A rover's drive motors stand in tubes that are open at the outer end. Design the cover for that end. It keeps out blown sand, lets the motor's lead through, and comes off by hand once a cable tie is cut.

Measure from the tube's end. The tube is 38 mm outside and straight for 38 mm back. An O-ring of 1.5 mm cord lies 4 mm back, in a groove with a 35.5 mm floor. The motor stands 16 mm out of the tube, 30 mm in diameter at most. The tube lies level, and the lead leaves upward, 10 mm beyond the tube's end, through an M8 x 1 gland with 4.5 mm of thread and an 11 mm hexagon. The tie is 4.8 mm wide.

There is no load but handling and knocks from stones. We need 8 a year.

Acetal turned from bar suits eight a year. It slides over the O-ring, takes a thread and survives knocks.

The 38.04 mm bore reaches 23 mm over the tube and stops on a step, where the inside narrows to 32 mm round the motor. The O-ring stands 38.5 mm free, so the bore squeezes it by about 0.23 mm, or 15%: tight against sand, yet loose enough for the hand.

The skirt is only 1 mm thick and has a 2 mm slit, 15 mm long, so the tie can draw it onto the tube. The slit ends short of the O-ring and lies opposite the gland, on the underside.

Round the gland the body grows to 43 mm. A 13 mm flat gives its hexagon a seat and leaves 4.5 mm of wall, the length of its thread. The inside is 20 mm deep beyond the tube, 4 mm more than the motor needs, and the outer end is domed.

The model, in build123d:

```python
"""Motor cap. z = 0 is the skirt's open rim, z runs outward and y up; the tube's end lies at z = 23.

MOTOR_CAP_Z and MOTOR_LEAD_Z count from the inner face of the gear case that carries the tube, 101 mm from the tube's end.
"""

from build123d import *

LEAD = 0.5
RUN = 0.04
CASE_H = 19
COVER_T = 4
COVER_Z = CASE_H + COVER_T
TUBE_D = 38
TUBE_L = 78
MOTOR_CAP_D, MOTOR_CAP_SKIRT_D, MOTOR_CAP_Z, MOTOR_CAP_L, MOTOR_CAP_FLOOR, MOTOR_CAP_SKIRT_L = 43, 40, 78, 49, 43, 18
MOTOR_CAP_BORE = 32
MOTOR_CAP_SLIT = (2, 15)
MOTOR_LEAD_Z = 111
GLAND_D = 8
GLAND_SEAT_D = 13
GLAND_SEAT_R = 20.5
HIGH = (Align.CENTER, Align.CENTER, Align.MAX)


def half_section(*rows):
    """Sketch for a revolve about Z, from rows of (diameter, z) or (diameter, z, chamfer)."""
    spots, points = [Vector(row[0] / 2, row[1]) for row in rows], []
    for k, (row, spot) in enumerate(zip(rows, spots)):
        beside = spots[k - 1], spots[(k + 1) % len(rows)]
        points += [spot + (other - spot).normalized() * row[2] for other in beside] if len(row) > 2 else [spot]
    with BuildSketch(Plane.XZ) as sketch:
        with BuildLine():
            Polyline(*points, close=True)
        make_face()
    return sketch.sketch


def holes(d, depth, at, face, mouth=0):
    """Holes from a face into the piece; mouth: the diameter of their countersink."""
    with Locations(face):
        with Locations(*at):
            Cylinder(d / 2, depth, align=HIGH, mode=Mode.SUBTRACT)
            if mouth:
                Cone(d / 2, mouth / 2, (mouth - d) / 2, align=HIGH, mode=Mode.SUBTRACT)


def holes_along(d, depth, at, way):
    """Holes from points in space, all drilled the same way."""
    for point in at:
        holes(d, depth, [(0, 0)], Plane(point, z_dir=-Vector(way)))


bore, seat, lead, (slit, slit_l) = TUBE_D + RUN, COVER_Z + TUBE_L - MOTOR_CAP_Z, MOTOR_LEAD_Z - MOTOR_CAP_Z, MOTOR_CAP_SLIT
with BuildPart() as cap:
    revolve(half_section((bore, 0, LEAD), (MOTOR_CAP_SKIRT_D, 0), (MOTOR_CAP_SKIRT_D, MOTOR_CAP_SKIRT_L), (MOTOR_CAP_D, MOTOR_CAP_SKIRT_L + 6), (MOTOR_CAP_D, MOTOR_CAP_L - 6), (MOTOR_CAP_D - 4, MOTOR_CAP_L - 1.5), (MOTOR_CAP_D - 12, MOTOR_CAP_L),
                         (0, MOTOR_CAP_L), (0, MOTOR_CAP_FLOOR), (MOTOR_CAP_BORE, MOTOR_CAP_FLOOR), (MOTOR_CAP_BORE, seat), (bore, seat)), Axis.Z)
    holes_along(GLAND_SEAT_D, MOTOR_CAP_D / 2 - GLAND_SEAT_R, [(0, MOTOR_CAP_D / 2, lead)], (0, -1, 0))
    holes_along(GLAND_D, 8, [(0, MOTOR_CAP_D / 2, lead)], (0, -1, 0))
    with BuildSketch(Plane.XZ):  # on the underside
        SlotOverall(2 * slit_l, slit, rotation=90)
    extrude(amount=MOTOR_CAP_D, mode=Mode.SUBTRACT)

result = cap.part
```
